The lower ends of a mast's two moving uprights must be held at their spacing, or the carriage would bind or rattle between them. A plate already joins their tops.

All positions apply with the mast lowered: x from its centre line, y back from the truck's nose, z from the floor.
- Uprights: channels that open towards each other, front flanges from y 1,380 to 1,392, flange tips at x ±265.
- Fixed cross members in front end at y 1,377. The carriage's plates start at y 1,397. Both pass along the full travel.
- A scanner below reaches z 198.
- With the mast fully raised, by 1,422 mm, the tips of two chain bolts hang at z 1,737.
- Force along x, from a load standing 50 mm off centre: 1.9 kN either way.
- One per truck, 100 trucks a year.

There are 20 mm of depth between parts that pass in front and behind, so the tie has to be flat. I take S355 flat bar, 100 x 10 mm, sawn to 530 mm. It fits between the flange tips and is welded there with its front face flush at y 1,380. That leaves 3 mm to the fixed cross members and 7 mm to the carriage.

The height uses what room there is. The bar lies from z 205 to 305, 7 mm above the scanner. Fully raised, its top edge stops 10 mm below the chain bolts. A tall bar holds the uprights square as well as apart, since each end has 100 mm of weld.

The 1.9 kN force is small: 2 MPa over the section, and the bar would buckle only at about 60 kN. It needs no holes, so sawing is the only operation before welding.

CAD program (FreeCAD, mm):

```python
"""Inner tie."""

import FreeCAD as App
import Part
from FreeCAD import Vector

MAST_Y = 1430
MAST_FOOT = 185
INNER = (310, 100, 45, 12)


def block(x0, x1, y0, y1, z0, z1):
    return Part.makeBox(x1 - x0, y1 - y0, z1 - z0, Vector(x0, y0, z0))


part = block(INNER[2] - INNER[0], INNER[0] - INNER[2], MAST_Y - INNER[1] / 2, MAST_Y - INNER[1] / 2 + 10, MAST_FOOT + 20, MAST_FOOT + 120)

result = part
Part.show(result)
```
